Two ball bearings, 22 mm outside, carry the thrust of a 12 mm screw in the nose of a cast bracket. They need holding in, and the same part has to carry the end buffer that a moving nut runs into.

Datum: the nose's face and the screw's axis.
- The nose is 36 mm round, trimmed to 27 mm high, with solid metal beside the bore.
- The bearings' face lies 1.7 mm inside, or up to 2.2 mm with the narrowest pair. They may be touched only outside 17.5 mm diameter.
- A 12 mm collar turns in the middle.
- Buffer: a urethane ring 9.5 mm long, 22.4 mm outside, 14 mm bore, with a 23.2 mm bead 1.5 mm wide at its seated end. Its face must stand 14.8 mm in front of the nose, with 6 mm free.
- The nut brings four 5.5 mm screw heads, 3 mm high, at ±10.5 and ±9.5 mm. The buffer yields up to 2.5 mm.

Loads: 300 N pull from the bearings, 4.1 kN blow on the buffer. 6,000 a year.

The part must always clamp the bearings, never just close the nose. Its spigot is therefore 2.4 mm long: it reaches the narrowest pair at 2.2 mm with 0.2 mm to spare, and leaves a 0.7 mm gap at the nose with a nominal pair.

An 18 mm relief, 1.5 mm deep, keeps the spigot off everything that turns. The face left, 18 to 21.34 mm inside its chamfer, takes the blow on top of the screws' clamping force, at most (4,100 + 3,300) / 103 = 72 MPa, easy for steel. I mill it from free-cutting bar; its outline repeats the nose.

The body is 8.1 mm thick, which with the gap puts the buffer's face at 14.8 mm. The buffer sits in a 22 mm seat, 3.5 mm deep, with a groove for its bead. The bore is 14 mm.

Four M3 screws at ±14.5 and ±3.5 mm hold it. Their heads lie 7.2 mm from those of the nut, centre to centre, so the 5.5 mm heads pass each other when the buffer is pressed in. At 0.5 N m they clamp with about 3.3 kN.

The model, in CadQuery:

```python
"""Bearing retainer, along the screw's axis. z = 0 is the face that looks at the nut; the nose's face lies at z = 8.8 with a nominal pair."""

import cadquery as cq

NOSE_D = 36
NOSE_H = 27
FIXED_BEARING = (8, 22, 7)  # 708, a pair back to back
SHOULDER_D = 18
RETAINER_T = 8.1
RETAINER_SPIGOT = 2.4
RETAINER_SCREWS = [(x, z) for x in (-14.5, 14.5) for z in (-3.5, 3.5)]  # their heads pass between those of the nut's screws
RETAINER_RELIEF = 1.5
BUFFER_D = 22
BUFFER_BORE = 14
BUFFER_SEAT = 3.5
GROOVE_D = 23.4
GROOVE_W = 1.5
CLEARANCE = {2.5: 2.9, 3: 3.4, 4: 4.5}


def nose_outline(length):
    flats = cq.Workplane("XY").rect(2 * NOSE_D, NOSE_H).extrude(length)
    return cq.Workplane("XY").circle(NOSE_D / 2).extrude(length).intersect(flats)


groove = (
    cq.Workplane("XY")
    .workplane(offset=BUFFER_SEAT - GROOVE_W)
    .circle(GROOVE_D / 2)
    .extrude(GROOVE_W)
)

retainer = (
    nose_outline(RETAINER_T)
    .faces(">Z").workplane(origin=(0, 0, 0))
    .circle(FIXED_BEARING[1] / 2 - 0.03).extrude(RETAINER_SPIGOT)
    .faces(">Z").edges().chamfer(0.3)
    .faces("<Z").workplane(origin=(0, 0, 0)).hole(BUFFER_D, BUFFER_SEAT)
    .faces("<Z").edges("%CIRCLE").edges(cq.selectors.RadiusNthSelector(0)).chamfer(0.5)
    .cut(groove)
    .faces("<Z").workplane(origin=(0, 0, 0)).hole(BUFFER_BORE)
    .faces("<Z").workplane(origin=(0, 0, 0)).pushPoints(RETAINER_SCREWS).hole(CLEARANCE[3])
    # it bears on the outer ring only
    .faces(">Z").workplane(origin=(0, 0, 0)).hole(SHOULDER_D, RETAINER_RELIEF)
)

result = retainer
```
